- A kettle drum sits in a ring of 8 mm rod. This piece carries the ring on two legs.
- Datum: the middle of the bar, at the top of the legs.
- Legs: flats 16 wide and 3 thick, centred 52 mm to each side, welded on from below.
- Ring: mean radius 162.6 mm; its underside lies 24 mm above the datum. The bar runs 48.6 mm from the ring's centre, so it meets the ring 155 mm to each side.
- Load: up to 260 N at either meeting point, along the drum's axis, when someone leans on the drum. Other stays take the pull down the slope.
- Indoors; joined by welding.
- 200 a year.

The load comes down well outside the legs, so each end is a cantilever. A flat set on edge suits that: 5 mm mild steel, laser-cut, 320 mm long and 24 mm deep, which fills the height between legs and ring.

The underside is level for 68 mm to each side, so both legs have a full seat for their welds. From there it rises, until the tips are 6 mm deep. The taper follows the falling moment. With 260 N at the ring, the stress is 47 MPa where the taper starts and peaks at 57 MPa about 120 mm out, so little metal is idle.

The tips run 5 mm past the ring's centre line, which leaves room for the weld. Corners are rounded to 1.5 mm. The bar is painted after welding.

The model, in CadQuery:

```python
"""Cradle bar. y = 0 stands on the legs; it tapers from there to the ring"""

from math import cos, radians, sin, sqrt
import cadquery as cq

THICK = 5
RAIL_Z = 18
CRADLE_BOLT = (20, RAIL_Z)
DRUM, DRUM_TILT = (101, 284), 27  # middle of the head
BOWL_R = 199
BOWL_H = 180
BOWL_CORNER = 66
CRADLE_ROD, CRADLE_SEAT, CRADLE_LEG_W, CRADLE_LEG_Y = 8, 25, 16, 52
CRADLE_BAR_DEPTH, CRADLE_BAR_END = 24, 6  # it stands on edge


def polar(p, r, angle):
    return p[0] + r * cos(radians(angle)), p[1] + r * sin(radians(angle))


def carried(p, offset, angle=0):
    """A point that is offset from p on a link turned by angle."""
    return polar(polar(p, offset[0], angle), offset[1], angle + 90)


O = (0, 0)
CRADLE_R = polar((BOWL_R - BOWL_CORNER, BOWL_CORNER - BOWL_H), BOWL_CORNER + CRADLE_ROD / 2, CRADLE_SEAT - 90)[0]
CRADLE_U = carried(O, (CRADLE_BOLT[0] - DRUM[0], CRADLE_BOLT[1] - DRUM[1]), DRUM_TILT)[0]
CRADLE_BAR_L = 2 * round(sqrt(CRADLE_R**2 - CRADLE_U**2) + 5)

foot, end = CRADLE_LEG_Y + CRADLE_LEG_W, CRADLE_BAR_L / 2
half = [(foot, 0), (end, CRADLE_BAR_DEPTH - CRADLE_BAR_END), (end, CRADLE_BAR_DEPTH)]
bar = (
    cq.Workplane("XY")
    .polyline([*half, *[(-x, y) for x, y in half[::-1]]])
    .close()
    .extrude(THICK)
    .edges("|Z")
    .fillet(1.5)
)

result = bar
```
